This is the pressing lever of a hand cherry pitter. Datum: pivot axis, in the lever's own axes, x rearward, z up, mm. "Tilt" is nose-up from the frame.

- Pivot: 3.0 rivet between frame ears 15.4 apart.
- Thumb: 150 N down at x -82.
- Plunger: axis at x -108.3, its 8 mm collar bearing up at z 8.4. It has a 5.6 square spigot with 1.6 corners, and mustn't turn. Stone force 40 N.
- Closing stop, 11.5° tilt: a bar 15.2 wide meets your inside at x -96, z 9.3 at its ends, with 130 N.
- Opening stop, 40° tilt: land on a 4.55 mm round eye, centred 7 from the pivot, 22° above your rear axis.
- Storage: a cam 12.2 wide props your tail at x 7.5, z 6.9, with 42 N.
- Return spring: 12 wide, folded round the pivot, pushing up at x -81, z 9.0.

Acid juice, dishwasher. Width under 30. 200,000 a year.

Thumb and closing stop are about 14 mm apart along the arm, so the bending is 130 × 14 = 1800 N mm. A channel open downward takes that in thin sheet: with a 21 × 1 mm roof and a height of 4.6 mm overall, it sees about 170 MPa. It also covers the spring. The material is 1 mm 304, drawn from coil, then trimmed and pierced.

A shallow dimple at x -82 places the thumb, and its underside is where the spring bears. At the nose a small flat seat is sunk into the crown. Its square hole keeps the plunger from turning.

Two cheeks reach down to the pivot. The arm is 15.0 mm wide there, 0.2 mm a side inside the ears, and its sides turn parallel about 8 mm ahead of the pivot, so the gap holds over the whole swing. Inside they are 13 mm apart, which passes both spring and cam.

Each cheek has a shoulder trimmed to lie on the eye at 40°. The closed tail's lower edge is at z 6.9 for the cam.

CAD program (CadQuery, mm):

```python
"""Upper arm."""

from math import cos, pi, radians, sin, sqrt, tan
import cadquery as cq

T = 0.8  # sheet of the lower arm and the cup
FORM_H = 30  # reach of a press form, before the walls are trimmed
PLAY = 0.2  # a side, between pieces that pass each other
HEAD_R = 12.7
LOWER_HALF = 8.5  # half the width over the ears
WAIST_R = 30
BLEND_R = 4
PIVOT = cq.Vector(109.5, 0, 11.2)
PIVOT_D, GUIDE_D, RIVET_PLAY = 3, 2.5, 0.1
SLOPE = 18
UPPER_T = 1  # its seat takes the plunger's bending
ARM_ANGLE = 25
OPEN = 15  # the cheeks land on the latch's eye, with the tip drawn up through the fork and out of the fruit
UPPER_HALF = LOWER_HALF - T - PLAY
UPPER_SIDE = [(-114, 7.3), (-60, 12), (-11, UPPER_HALF)]  # an arc: along, half width. It ends ahead of the ears, so the arm is parallel between them
UPPER_RIM, UPPER_EDGE_R = 5.4, 2.2
CROWN = [(-130, 8.8), (-55, 12), (25, 8.6)]  # the ridge: along, height
CROWN_AXIS = -33  # the ridge is turned about this level
TAIL_X, TAIL_SLOPE, TAIL_R = 7.5, 70, 3.5
TAIL_RIM = 6.9  # the edge that rests on the latch's cam
DIMPLE_X, DIMPLE_FLOOR, DIMPLE_ALONG_R, DIMPLE_ACROSS_R = -82, 10, 32, 14
PLUNGER_X, SEAT_D, SEAT_Z = -108.3, 7.2, 9.4
CHEEK_R, CHEEK_FRONT, CHEEK_BACK, SHOULDER_END = 4.1, -8, 5.6, 7.6  # the shoulder's end is measured from the pivot
SPIGOT_W, SPIGOT_R = 5.6, 1.6  # a square spigot in a square hole keeps the rod's curve in the plane of the swing
LATCH_T = 1
EYE_R = (GUIDE_D + RIVET_PLAY / 2) / 2
EYE_OUT = EYE_R + LATCH_T


def barrel(along_r, across_r, x, z):
    """A ring about y, whose outer face is curved by both radii."""
    return (
        cq.Workplane("XY")
        .moveTo(across_r - along_r, 0)
        .circle(across_r)
        .revolve(360, (0, 0, 0), (0, 1, 0))
        .translate((x, 0, z))
    )


def wall_edges(form):
    """Where a form's upright walls meet its roof."""
    cover = form.faces().filter(lambda face: face.normalAt().z > 0.1).edges().vals()
    walls = form.faces().filter(lambda face: abs(face.normalAt().z) < 0.01)
    return walls.edges().filter(lambda edge: any(edge.isSame(other) for other in cover))


def upper_plan(inset=0):
    start, middle, end = UPPER_SIDE
    outline = (
        cq.Workplane("XY")
        .moveTo(*start)
        .threePointArc(middle, end)
        .lineTo(3 * TAIL_X, UPPER_HALF)
        .lineTo(3 * TAIL_X, -UPPER_HALF)
        .lineTo(end[0], -end[1])
        .threePointArc((middle[0], -middle[1]), (start[0], -start[1]))
        .tangentArcPoint(start, relative=False)
        .close()
        .val()
    )
    plan = outline.fillet2D(WAIST_R, [v for v in outline.Vertices() if DIMPLE_X < v.X < 0])
    if inset:
        plan = plan.offset2D(-inset, "intersection")[0]
    return plan


def upper_form(inset=0):
    """The upper arm's outside as a solid or, inset by the sheet, the room in it."""
    ridge = [(x, z - inset - CROWN_AXIS) for x, z in CROWN]
    plan = cq.Workplane(obj=upper_plan(inset)).toPending().extrude(FORM_H).translate((0, 0, -2 * CHEEK_R))
    slope = radians(TAIL_SLOPE)
    tail = cq.Plane(origin=(TAIL_X, 0, TAIL_RIM), xDir=(0, 1, 0), normal=(sin(slope), 0, cos(slope)))
    form = (
        cq.Workplane("XY", origin=(0, 0, CROWN_AXIS))
        .moveTo(CROWN[0][0], 0)
        .lineTo(*ridge[0])
        .spline(ridge[1:], includeCurrent=True)
        .lineTo(CROWN[-1][0], 0)
        .close()
        .revolve(180, (0, 0, 0), (1, 0, 0))
        .intersect(plan)
        .cut(cq.Workplane(tail).workplane(offset=-inset).rect(200, 200).extrude(2 * FORM_H))
    )
    form = form.faces("%REVOLUTION").edges(">X").fillet(TAIL_R - inset)
    form = wall_edges(form).fillet(UPPER_EDGE_R - inset)
    form = (
        form.cut(barrel(DIMPLE_ALONG_R + inset, DIMPLE_ACROSS_R + inset, DIMPLE_X, DIMPLE_FLOOR + DIMPLE_ALONG_R))
        .faces("%TORUS")
        .edges()
        .fillet(BLEND_R - inset)
    )
    seat_r = SEAT_D / 2 + inset * tan(pi / 8)
    seat = cq.Solid.makeCone(seat_r, seat_r + 2, 2, pnt=cq.Vector(PLUNGER_X, 0, SEAT_Z - inset))
    return form.cut(cq.Workplane(obj=seat))


# Each cheek has a shoulder that lies on the latch's eye, square to the swing, when the arm is wide open
swing = radians(ARM_ANGLE + OPEN - SLOPE)
rise = EYE_OUT + RIVET_PLAY / 2
root, end = (
    (x * cos(swing) - rise * sin(swing), x * sin(swing) + rise * cos(swing))
    for x in (sqrt(CHEEK_R**2 - rise**2), SHOULDER_END)
)
side = (
    cq.Workplane("XZ", origin=(0, HEAD_R + 1, 0))
    .moveTo(*end)
    .lineTo(CHEEK_BACK, TAIL_RIM)
    .lineTo(FORM_H, TAIL_RIM)
    .lineTo(FORM_H, FORM_H)
    .lineTo(-2 * PIVOT.x, FORM_H)
    .lineTo(-2 * PIVOT.x, UPPER_RIM)
    .lineTo(CHEEK_FRONT, UPPER_RIM)
    .lineTo(-CHEEK_R, 0)
    .threePointArc((0, -CHEEK_R), root)
    .close()
    .extrude(2 * (HEAD_R + 1))
)
side = side.newObject(
    [
        side.edges(cq.selectors.NearestToPointSelector((x, 0, z))).val()
        for x, z in ((CHEEK_FRONT, UPPER_RIM), root, (CHEEK_BACK, TAIL_RIM))
    ]
).fillet(UPPER_T / 2)

pivot_hole = (
    cq.Workplane("XZ", origin=(0, HEAD_R + 1, 0))
    .circle((PIVOT_D + RIVET_PLAY) / 2)
    .extrude(2 * (HEAD_R + 1))
)
spigot_hole = (
    cq.Workplane("XY", origin=(PLUNGER_X, 0, SEAT_Z))
    .rect(SPIGOT_W, SPIGOT_W)
    .extrude(-UPPER_T)
    .edges("|Z")
    .fillet(SPIGOT_R)
)

result = (
    upper_form()
    .cut(upper_form(UPPER_T))
    .intersect(side)
    .cut(pivot_hole)
    .cut(spigot_hole)
)
```
